Each wheel of an outdoor rover is held by one plastic wing nut, tightened by hand. The plastic would creep under the clamp force, so it needs a core that takes that force.
- The axle ends in an M8 stud. From the washer's top it stands 27.5 mm high, threaded from 9.5 mm up.
- Underneath lies a wave washer, 8.4 x 16 mm.
- The wing nut is 28 mm tall. Its top 14 mm grip the core in a hexagonal hole, 10.3 mm across flats. Below that it is hollow and can be recessed to suit.
- A hand gives 3 N m, which clamps with about 1,500 N.
- Wheels come off often, in mud, so few turns are welcome.
- 100 a year.

All the clamp force should run from thread to washer in metal. The insert therefore goes right through the wing nut, 28 mm, and ends in its own flange. At 16 mm the flange covers the washer, and it is 2.5 mm thick. The plastic only turns the 10 mm hexagon and is glued to it.

Stainless 304 stands the mud. The piece is turned, and its hexagon milled while the wall is still thick.

Only the top 10 mm are threaded; below, the bore is 8.4 mm and slides over the stud. The stud fills 9.5 mm of thread, so the nut is off after 7.6 turns. Threaded all through, it would need more than 14. The plain part leaves only 0.8 mm of wall at the flats, but its section is 86.6 - 55.4 = 31.2 mm², and 1,500 N put just 48 MPa on it. A chamfer at the mouth finds the stud.

The model, in build123d:

```python
"""Insert M8. It runs through the wing nut and bears on the washer with its own flange: steel carries the wheel's clamp force, and the plastic only turns it."""

import math
from build123d import *

NUT_H, NUT_AF = 28, 10  # the wing nut's height, and its insert's width across flats
NUT_THREAD, NUT_BORE, NUT_FLANGE, NUT_FLANGE_T = 10, 8.4, 16, 2.5  # the insert's flange covers a DIN 137 M8 washer
STUD_D = 8
ADD, CUT = Mode.ADD, Mode.SUBTRACT
X, Y, Z = Vector(1, 0, 0), Vector(0, 1, 0), Vector(0, 0, 1)
WAY = {"x": X, "y": Y, "z": Z}


def across(axis, at):
    """The sketch plane square to an axis: (x, y) for z, (x, z) for y, (y, z) for x."""
    return {"z": Plane.XY.offset(at), "y": Plane.XZ.offset(-at), "x": Plane.YZ.offset(at)}[axis]


def polar(r, angle):
    return r * math.cos(math.radians(angle)), r * math.sin(math.radians(angle))


def circle_of(r, count, start=0):
    return [polar(r, start + 360 * k / count) for k in range(count)]


def rod(d, start, end, at=((0, 0),), axis="z", mode=ADD, bore=0):
    """Round bosses or holes along an axis."""
    with BuildSketch(across(axis, start)) as sketch:
        with Locations(*at):
            Circle(d / 2)
            if bore:
                Circle(bore / 2, mode=CUT)
    extrude(sketch.sketch, end - start, dir=WAY[axis], mode=mode)


def outline(points, plane, r=0):
    with BuildSketch(plane) as sketch:
        with BuildLine():
            Polyline(*points, close=True)
        make_face()
        if r:
            fillet(sketch.vertices(), r)
    return sketch.sketch


def repeat(solid, angles, mode=ADD):
    """A circular pattern about z."""
    add([solid.rotate(Axis.Z, a) for a in angles], mode=mode)


def prism(points, start, end, axis="z", r=0, mode=ADD, angles=(0,)):
    repeat(extrude(outline(points, across(axis, start), r), end - start, dir=WAY[axis], mode=Mode.PRIVATE), angles, mode)


def turned(profile, arc=360, angles=(0,), r=0, mode=ADD):
    """A profile of (radius, z) revolved about z; with arc, sectors that begin at the angles."""
    repeat(revolve(outline(profile, Plane.XZ, r), Axis.Z, arc, mode=Mode.PRIVATE), angles, mode)


def lead_in(d, z, way, size=0.5):
    """A chamfer at the mouth of a central bore that runs from z along way (1 or -1)."""
    turned([(0, z), (d / 2 + size, z), (d / 2, z + way * size), (0, z + way * size)], mode=CUT)


def hexagon(af):
    return circle_of(af / math.sqrt(3), 6, 30)


with BuildPart() as insert:
    prism(hexagon(NUT_AF), 0, NUT_H)
    rod(NUT_FLANGE, 0, NUT_FLANGE_T)
    rod(STUD_D, 0, NUT_H, mode=CUT)
    rod(NUT_BORE, 0, NUT_H - NUT_THREAD, mode=CUT)
    lead_in(NUT_BORE, 0, 1)

result = insert.part
```
